- Closes the open end of a greased reducer in a robot's wrist. It turns with the reducer's case, while the parts next to it inside stand still or spin.
- Datum: the outer face of the case's flange, 221 mm in diameter.
- Above it the case has a collar of 186 mm, 12 high, and then 178 mm up to 21 high.
- Six screw heads inside reach 33 mm high, between 48 and 66 mm from the axis. Gears reach 31 mm high, within 75 mm of it, and 33 mm within 11 mm of it.
- Twelve M10 screws on a 204 mm circle hold the case. They pass through the cap and clamp it with 47 kN each. The joint must carry 2.9 kN m.
- Grease is filled here, through a 1/8 inch plug, 8 mm long.
- Room: 240 mm across, 60 high.
- Yearly need: 1,000.

The cap is more than a lid, because the reducer's own screws clamp through it. Each head presses 47 kN on 106 mm², or 440 MPa. Cast aluminium would creep under that, so the cap is ductile iron, sand cast round a core.

Its flange is 25 mm thick and faced on both sides. The joint holds by friction: 12 × 47 kN × 0.1 × 102 mm = 5.75 kN m, twice what is asked.

A 186 mm bore, 13 deep, centres the cap on the collar, and a step of 180 mm clears the rest of the case. The room inside is 38 mm high, which leaves 5 mm over the screw heads. With a 9 mm roof the whole stands 47 mm high.

The plug sits 28 mm from the axis, inside the track of the screw heads. Its tip stays within the roof, 8 mm above the gears.

The part in CadQuery (millimetres):

```python
"""Reducer cap."""

import cadquery as cq

LEAD_IN = 0.5
STOCK = 3
PILOT, WAIST = 186, 178
PILOT_LAND = 12
CAP_FLANGE, CAP_HEIGHT, CAP_ROOF = 25, 47, 9
SEAT_DEPTH = 22
SPIGOT = 187
SCREWS, SCREW_CIRCLE, SCREW_CLEARANCE = 12, 204, 11
PORT_X, PORT_THREAD = 28, 9.728  # G 1/8, major diameter


def spun(points):
    """A solid of revolution about the z axis, through corners (r, z)."""
    return cq.Workplane("XZ").polyline(points).close().revolve(360, (0, 0), (0, 1))


body = spun([
    (0, -STOCK),
    (113, -STOCK),
    (112, CAP_FLANGE + 2.5),
    (93, CAP_FLANGE + 2.5),
    (91, CAP_HEIGHT),
    (0, CAP_HEIGHT),
]).faces(">Z").edges().fillet(12)

ceiling = CAP_HEIGHT - CAP_ROOF
room = spun([
    (0, -30),
    (86, -30),
    (87.5, -STOCK),
    (86.5, 19),
    (81, 19),
    (80, ceiling),
    (0, ceiling),
]).faces(">Z").edges().fillet(5)

# The mounting face with its stepped bores
seat = spun([
    (0, -12),
    (115, -12),
    (115, 0),
    (PILOT / 2 + LEAD_IN, 0),
    (PILOT / 2, LEAD_IN),
    (PILOT / 2, PILOT_LAND + 1),
    (WAIST / 2 + 1, PILOT_LAND + 1),
    (WAIST / 2 + 1, SEAT_DEPTH),
    (0, SEAT_DEPTH),
])

# The screw face, with a spigot left standing on it
rim = (
    cq.Workplane("XY", origin=(0, 0, CAP_FLANGE))
    .circle(116)
    .circle(SPIGOT / 2)
    .extrude(24)
)

cap = body.cut(room).cut(seat).cut(rim)

# Screw holes
cap = (
    cap.copyWorkplane(cq.Workplane("XY", origin=(0, 0, CAP_FLANGE)))
    .polarArray(SCREW_CIRCLE / 2, 180 / SCREWS, 360, SCREWS)
    .hole(SCREW_CLEARANCE, CAP_FLANGE + 1)
)

# Grease port
result = (
    cap.copyWorkplane(cq.Workplane("XY", origin=(0, 0, CAP_HEIGHT)))
    .pushPoints([(PORT_X, 0)])
    .hole(PORT_THREAD, CAP_ROOF + 1)
)
```
